- The owner lifts a robot's dirt bin out by this handle, then folds it flat again.
- Datum: hinge axis, 1.8 mm above the bin's flat cover, running across the bin.
- Hinge: two lugs on the cover, from 55.2 to 58.2 mm either side of the middle, with 1.7 mm holes. Steel pins, 1.5 × 8 mm and knurled at one end, turn in the lugs and are fixed in the handle.
- The cover extends 34 mm to the rear of the axis and 33 mm to the front. The handle may lie down on either side.
- A lid shuts 4 mm above the cover.
- Load: bin and dirt, about 0.4 kg; allow a tug of 20 N when the bin sticks.
- Dust, washing by hand. 300,000 a year.

With 4 mm between cover and lid, the handle has to be a flat bow. It is 3.6 mm thick, so it lies on the cover with its hinge in its middle plane and leaves 0.4 mm under the lid.

The bow is 110 mm wide, just inside the lugs, and reaches 28 mm from the axis, so it stays on the cover whichever way it falls. The opening is 99 × 18 mm, enough for the fingertips.

Upright, the crossbar is loaded along its 10 mm depth. A 20 N tug at the middle gives 20 × 104.5 / 4 = 520 N mm, over a section modulus of 60 mm³: 8.7 MPa, well within ABS.

The arms are 5.5 mm wide and end in round eyes. Each pin presses 4.5 mm deep, knurled end first, into a blind hole 0.02 mm under its size; the knurl keeps it from working out. The mould parts in the middle plane, and two side pins core the holes.

The part in OpenSCAD (millimetres):

```openscad
// Bin handle. Lies folded on the cover; the origin is on its hinge.

$fn = 96;

PIN_TIGHT = 0.02;  // interference of a thin pin that its knurl holds
HANDLE_HALF = 55;
HANDLE_THICK = 3.6;
HANDLE_PIN = 1.5;
HANDLE_REACH = 28;
HANDLE_ARM = 5.5;
HANDLE_SOCKET = HANDLE_HALF - 4.5;
eps = 0.01;

// Each shape and its mirror image across the middle, x = 0.
module both() {
    children();
    mirror([1, 0, 0]) children();
}

module rect(x0, x1, y0, y1, radius = 0) {
    offset(r = radius) offset(delta = -radius)
        translate([x0, y0]) square([x1 - x0, y1 - y0]);
}

module ahead_of(y) {
    rect(-200, 200, -200, y);
}

// A round bar along x.
module rod(radius, x0, x1) {
    translate([x0, 0, 0]) rotate([90, 0, 90]) cylinder(r = radius, h = x1 - x0);
}

module handle() {
    difference() {
        union() {
            linear_extrude(HANDLE_THICK, center = true)
                difference() {
                    rect(-HANDLE_HALF, HANDLE_HALF, -10, HANDLE_REACH, 8);
                    rect(HANDLE_ARM - HANDLE_HALF, HANDLE_HALF - HANDLE_ARM, -20, HANDLE_REACH - 10, 4);
                    ahead_of(0);
                }
            both() rod(HANDLE_THICK / 2, HANDLE_HALF - HANDLE_ARM, HANDLE_HALF);
        }
        both() rod((HANDLE_PIN - PIN_TIGHT) / 2, HANDLE_SOCKET, HANDLE_HALF + eps);
    }
}

handle();
```
